- Job: hold the leg's upper fitting to a prosthetic socket of printed nylon, from inside the socket. 300 a year.
- Datum: underside of the socket, z = 0. The cavity's floor is at z = 39, and a lining lies flat on it, so nothing may stand above that.
- Four M6 screws come up from below on a 36 mm square; their tips reach z = 38.5.
- Round each screw stands a metal spacer, 10 mm in diameter, whose upper end is at z = 29.
- Each screw is tightened to 6.3 kN. At the ultimate load the worst screw sees about 5.4 kN and one neighbour somewhat less, which the nylon must pass on.
- The nylon is about 66 mm across at this height and should keep at least 5 mm of wall. It bears 42 MPa briefly.
- Nobody can hold a nut in there during service.

With no access from inside, the threads belong in the plate itself. It fills the height from the spacers' ends to the cavity's floor, 10 mm, and gives each M6 screw 9.5 mm of thread, about 1.6 diameters, which suits aluminium 6061-T6.

In plan it is a 48 mm square with its corners rounded about the screw holes, which leaves about 7 mm of nylon at the corners and more along the sides. Size matters because the plate hands the pull to the nylon: even if two neighbouring screws saw 5.4 kN each, half of the underside, about 880 mm² after the spacers' holes, would press with 12 MPa, well below 42.

The plate is milled, drilled and tapped from its underside in one setting, then faced. A 1 mm chamfer round the lower edge clears the rounded corner of its printed pocket.

CAD program (build123d, mm):

```python
"""Anchor plate, the way up it is fitted. Here z = 0 is its own underside, which lies at z = 29 in the socket."""

from build123d import *

HOLE_PITCH = 36
PLATE_SCREW = (6, 40)
ANCHOR_W, ANCHOR_T, ANCHOR_CHAMFER = 48, 10, 1  # the nut plate let into the socket's floor

with BuildPart() as anchor:
    with BuildSketch():
        RectangleRounded(ANCHOR_W, ANCHOR_W, (ANCHOR_W - HOLE_PITCH) / 2)
    extrude(amount=ANCHOR_T)
    chamfer(anchor.edges().group_by(Axis.Z)[0], ANCHOR_CHAMFER)
    with GridLocations(HOLE_PITCH, HOLE_PITCH, 2, 2):
        Hole(PLATE_SCREW[0] / 2)

result = anchor.part
```
